The frame of a small robot car: it holds four gear motors and carries the builder's boards. Sizes in mm from the car's centre and the floor.
- Gear motors: outer faces 37 each side of centre, 22.5 high, shafts 55 ahead of and behind centre, 30 up. Toward the middle from each shaft: a 4 mm peg, 2 high, at 11; two M3 holes at 20.5, 8.75 above and below the shaft.
- A 9 mm coupling turns on each shaft and passes outward. Discs of radius 13 turn on the inner shaft ends.
- Wheel rims run 39.8 from centre and may lean on the frame under heavy load.
- Boards: M3 standoffs, and a Raspberry Pi, holes 58 × 49. Motor plugs, 7.3 × 4.8, must pass to the top.
- Load: 98 N standing on top, with floor forces up to 63.5 from centre.
- Under 100 g; 20,000 a year.

One sheet can do it all: a flat top with four tabs bent down, each 43 mm long, against the motors' outer faces. I take 2 mm 5052-H32, blanked in a die and bent at an inside radius of 2 mm. Half the load, 49 N at 63.5 mm, bends the centreline to about 39 MPa. It weighs 77 g.

The top lies 50.5 mm up, so its underside clears the discs by 5.5 mm. Each tab's outer face is at 39 mm, 0.8 mm from the wheel's rim. The shaft hole is 10.5 mm for the coupling, the peg hole 4.5 and the screw holes 3.4.

Notches 1.6 mm wide beside the tabs run 1 mm past the start of the bend and keep the flat edges from tearing. The outer slots are 58 mm apart; with the two holes 11 mm behind centre they take the Raspberry Pi. A 14 mm hole passes the plugs.

The model, in CadQuery:

```python
"""Deck."""

import cadquery as cq

WHEEL_D = 60
WHEELBASE = 110
AXLE_Z = WHEEL_D / 2
SHEET = 2
DECK_W = 74  # also the width between the tabs
DECK_L = 140
DECK_TOP = 50.5
BEND_R = 2
RELIEF_W, RELIEF_PAST, RELIEF_R = 1.6, 1, 0.75  # a notch beside each tab reaches past its bend
END_CORNER = 0.5  # the deck's ends step in as far as the notches
TAB_FROM, TAB_TO = 26, 69  # from the middle of the deck
TAB_DEPTH = 34
TAB_CORNER = 6
SLOT_W = 4.2
SLOT_END = 63
OUTER_SLOT_X, OUTER_SLOT_L = 29, 34.5  # 58 apart, as the holes of a Raspberry Pi
INNER_SLOT_X, INNER_SLOT_L = 13.2, 38.5
CABLE_HOLE_D, CABLE_HOLE_Y = 14, 43.5
DECK_HOLE_D = 3.8
BOARD_HOLE_X = 22
DECK_HOLES = [(0, 27.5), (0, 8), (-OUTER_SLOT_X, -11), (OUTER_SLOT_X, -11),
              (BOARD_HOLE_X, -27.5), (-BOARD_HOLE_X, -40.5), (-BOARD_HOLE_X, -56), (BOARD_HOLE_X, -56)]
TAB_SHAFT_HOLE = 10.5  # passes the coupling
TAB_PEG_HOLE = 4.5  # for the TT gear motor's peg
TAB_SCREW_HOLE = 3.4  # M3 clearance
MOUNT_X = -20.5
MOUNT_Y = 8.75
PEG_X = -11
BEND_X = DECK_W / 2 - BEND_R  # where the bends begin
RELIEF_X = BEND_X - RELIEF_PAST
DECK_SLOTS = [(sx * OUTER_SLOT_X, sy * (SLOT_END - OUTER_SLOT_L / 2), OUTER_SLOT_L) for sx in (-1, 1) for sy in (-1, 1)] \
    + [(sx * INNER_SLOT_X, SLOT_END - INNER_SLOT_L / 2, INNER_SLOT_L) for sx in (-1, 1)]
TAB_HOLES = [(WHEELBASE / 2, AXLE_Z, TAB_SHAFT_HOLE), (WHEELBASE / 2 + PEG_X, AXLE_Z, TAB_PEG_HOLE),
             *[(WHEELBASE / 2 + MOUNT_X, AXLE_Z + s * MOUNT_Y, TAB_SCREW_HOLE) for s in (-1, 1)]]  # y, z, diameter

bend_z = DECK_TOP - SHEET - BEND_R
tab_y, tab_l, tab_h = (TAB_FROM + TAB_TO) / 2, TAB_TO - TAB_FROM, bend_z - DECK_TOP + TAB_DEPTH

# one quarter: flat top with its reliefs, bend and tab
top = (
    cq.Workplane("XY", origin=(0, 0, DECK_TOP))
    .lineTo(DECK_W / 2, 0)
    .lineTo(DECK_W / 2, TAB_FROM - RELIEF_W - RELIEF_R)
    .tangentArcPoint((-RELIEF_R, RELIEF_R))
    .lineTo(RELIEF_X + RELIEF_R, TAB_FROM - RELIEF_W)
    .tangentArcPoint((-RELIEF_R, RELIEF_R))
    .lineTo(RELIEF_X, TAB_FROM - RELIEF_R)
    .tangentArcPoint((RELIEF_R, RELIEF_R))
    .lineTo(BEND_X, TAB_FROM)
    .lineTo(BEND_X, TAB_TO)
    .lineTo(RELIEF_X + END_CORNER, TAB_TO)
    .tangentArcPoint((-END_CORNER, END_CORNER))
    .tangentArcPoint((-END_CORNER, END_CORNER))
    .lineTo(0, DECK_L / 2)
    .close()
    .extrude(-SHEET)
)
bend = (
    cq.Workplane("YZ", origin=(BEND_X, 0, 0))
    .moveTo(tab_y, DECK_TOP - SHEET / 2)
    .rect(tab_l, SHEET)
    .revolve(90, (0, bend_z), (1, bend_z))
)
tab = (
    cq.Workplane("YZ", origin=(DECK_W / 2, 0, 0))
    .moveTo(tab_y, bend_z - tab_h / 2)
    .rect(tab_l, tab_h)
    .extrude(SHEET)
    .faces("<Z")
    .edges("|X")
    .fillet(TAB_CORNER)
)
tab_holes = cq.Workplane("YZ", origin=(DECK_W / 2, 0, 0))
for y, z, d in TAB_HOLES:
    tab_holes = tab_holes.moveTo(y, z).circle(d / 2)
tab = tab.cut(tab_holes.extrude(SHEET))

deck = top.union(bend).union(tab).mirror("XZ", union=True).mirror("YZ", union=True)

# slots and holes for the builder's boards
openings = cq.Workplane("XY", origin=(0, 0, DECK_TOP))
for x, y, length in DECK_SLOTS:
    openings = openings.moveTo(x, y).slot2D(length, SLOT_W, 90)
openings = (
    openings.moveTo(0, CABLE_HOLE_Y)
    .circle(CABLE_HOLE_D / 2)
    .pushPoints(DECK_HOLES)
    .circle(DECK_HOLE_D / 2)
    .extrude(-SHEET)
)

result = deck.cut(openings)
```
